Inside a power-measuring coupler, one conductor joins the input jack to the output jack of a 60 MHz generator.

- Power: 2,500 W into 50 ohm, which is 354 V and 7.1 A rms.
- Each jack's inner contact ends in an M3 stud, 6 mm long. The shoulders behind the studs face each other 83.5 mm apart, give or take the tolerance on a panel's thickness and its seating.
- The input jack is fitted first. The output jack comes last, and its square flange must end up in line with four screws, so it can't be turned until tight.
- An earthed board surface lies 4.2 mm from the conductor's axis. The line should stay near 50 ohm.
- The joints can be reached with a soldering iron before the housing is closed.
- Quantity: 400 a year.

The flange's four screws decide where the output jack stops turning, so a thread alone can't make a sound contact there. The rod is therefore screwed on both studs and then soldered. I cut it 83 mm long, which leaves 0.5 mm of end play at the output for the panel's tolerance.

Brass C360 saws, drills and taps cleanly and takes solder. Silver plating carries most of the current, which runs near the surface at 60 MHz.

Over an earthed plane 4.2 mm from its axis, a 6 mm rod has 60 × acosh(4.2 / 3) = 52 ohm. The housing's walls and the sensing tracks will shift this a little, but the rod is only a sixtieth of a wavelength long.

Both ends are tapped M3, 8 mm deep, so that the 6 mm studs never reach the bottom. A 3.6 mm countersink leads them in.

The part in CadQuery (millimetres):

```python
"""Main line. Screwed on the studs of both jacks, with play at the outer one, and soldered there before the lid goes on."""

import cadquery as cq

PITCH = {3: 0.5, 4: 0.7, 5: 0.8, 6: 1}
T = 1.5
COUPLER = (108, 58, 39)
JACK_SEAT = (16.2, 13)
LINE_D = 6
LINE_PLAY = 0.5
LINE_L = COUPLER[0] + T - 2 * JACK_SEAT[1] - LINE_PLAY


def tapped(body, face, d, depth, mouth):
    return (
        body.faces(face).workplane()
        .cskHole(d, mouth, 90, depth)
        .faces(face).workplane()
        .hole(d - PITCH[d], depth + 3 * PITCH[d])
    )


line = cq.Workplane("XY").circle(LINE_D / 2).extrude(LINE_L)
for face in ("<Z", ">Z"):
    line = tapped(line, face, 3, 8, 3.6)

result = line
```
